A clear cover is needed for the lit shoulder cup on the left of an indoor robot, to keep dust and fingers out while the arm turns inside it. Take the outer end of the arm's fixed foot as datum: the cup's mouth, 77 mm inside radius and 79.5 mm outside, slopes from about 3 mm behind it at the top to about 51 mm in front at the bottom, following the body's skin. The turning arm is 98 mm in diameter up to 52 mm in front of the datum and narrower just beyond. The cover touches only the cup, bears nothing but an accidental push, and is made 20 times a year.

One end of the cover is a slanted, wavy edge and the other a plain circle, so no two sections are alike. Printed in clear resin and polished, it needs no mould and lets the cup's light through.

A lip 4 mm deep and 2 mm thick enters the cup with 0.1 mm for glue. Outside it, a shoulder rests on the cup's edge and sets the depth. From there the wall runs as a cone to a ring 60 to 62 mm in front of the datum, just past the arm's full-diameter part. Along the axis, the cone is therefore over 60 mm long at the top and only some 10 mm at the bottom.

The ring's bore is 102 mm, which leaves at least 2 mm round the arm. That is enough for it to turn without rubbing and too little for a finger. It is no seal, though: falling dust stays on the cone, but fine dust drifts in through the gap and has to be blown out now and then. The ring is 3 mm wide, to stiffen the free edge.

CAD program (build123d, mm):

```python
"""Left cowl. z = 0 lies 156 mm in front of the foot's outer end, on the axis about which the arm turns; z points outward, y upward.
The socket is the cup, and the bell is the body's skin."""

import functools
import math
from build123d import *

SHOULDER_X, SHOULDER_Y, SHOULDER_Z, SHOULDER_YAW = 357, -88, 583, 20
GLUE = 0.1
BELL = [(0, 352, 288), (90, 355, 290), (180, 345, 283), (270, 329, 272), (360, 308, 259), (450, 281, 245), (540, 250, 230), (630, 219, 216),
        (675, 205, 205), (720, 191, 191)]
SOCKET_R = 79.5
SOCKET_WALL = 2.5
SOCKET_PROUD = 1.5
COWL_END, COWL_BORE, COWL_WALL, COWL_LIP = -96, 102, 2, 4


def toward(angle, length=1):
    """The point at that angle and distance from the origin."""
    return length * math.cos(math.radians(angle)), length * math.sin(math.radians(angle))


@functools.cache
def bell(inset=0):
    with BuildPart() as part:
        for z, a, b in BELL:
            with BuildSketch(Plane.XY.offset(z)):
                Ellipse(a - inset, b - inset)
        loft()
    return part.part


def hoop(*loops):
    """A ring whose section has a corner on each of the closed lines of points."""
    lines = [Edge.make_spline(points, periodic=True, parameters=list(range(len(points) + 1))) for points in loops]
    return Solid(Shell([Face.make_surface_from_curves(a, b) for a, b in zip(lines, lines[1:] + lines[:1])]))


def shoulder_plane(side):
    """The cowl's frame as it stands in the robot, on the axis about which the arm turns: z points outward, y upward."""
    out, forward = toward(SHOULDER_YAW)
    return Plane((side * SHOULDER_X, SHOULDER_Y, SHOULDER_Z), x_dir=(forward, side * out, 0), z_dir=(side * out, -forward, 0))


@functools.cache
def socket_edge():
    """For each angle round the axis, the z of the socket's edge, which stands 1.5 mm out of the bell."""
    plane, outside, edge = shoulder_plane(1), bell(-SOCKET_PROUD), []
    for angle in range(0, 360, 15):
        hits = outside.faces().sort_by(SortBy.AREA)[-1].find_intersection_points(Axis(plane.from_local_coords(toward(angle, SOCKET_R)), plane.z_dir))
        edge.append((angle, max(plane.to_local_coords(point).Z for point, _ in hits)))
    return edge


def on_edge(r, rise=0):
    return [(*toward(angle, r), z + rise) for angle, z in socket_edge()]


def on_plane(r, z):
    return [(*toward(angle, r), z) for angle, _ in socket_edge()]


@functools.cache
def make_left_cowl():
    lip, bore = SOCKET_R - SOCKET_WALL - GLUE, COWL_BORE / 2
    cone = hoop(on_edge(lip, -COWL_LIP), on_edge(lip, GLUE), on_edge(SOCKET_R, GLUE), on_edge(SOCKET_R, COWL_WALL), on_plane(bore + 3, COWL_END + COWL_WALL),
                on_plane(bore, COWL_END + COWL_WALL), on_plane(bore, COWL_END), on_edge(lip - COWL_WALL, -0.5), on_edge(lip - COWL_WALL, -COWL_LIP))
    with BuildPart() as part:
        add(cone)
    return part.part


result = make_left_cowl()
```
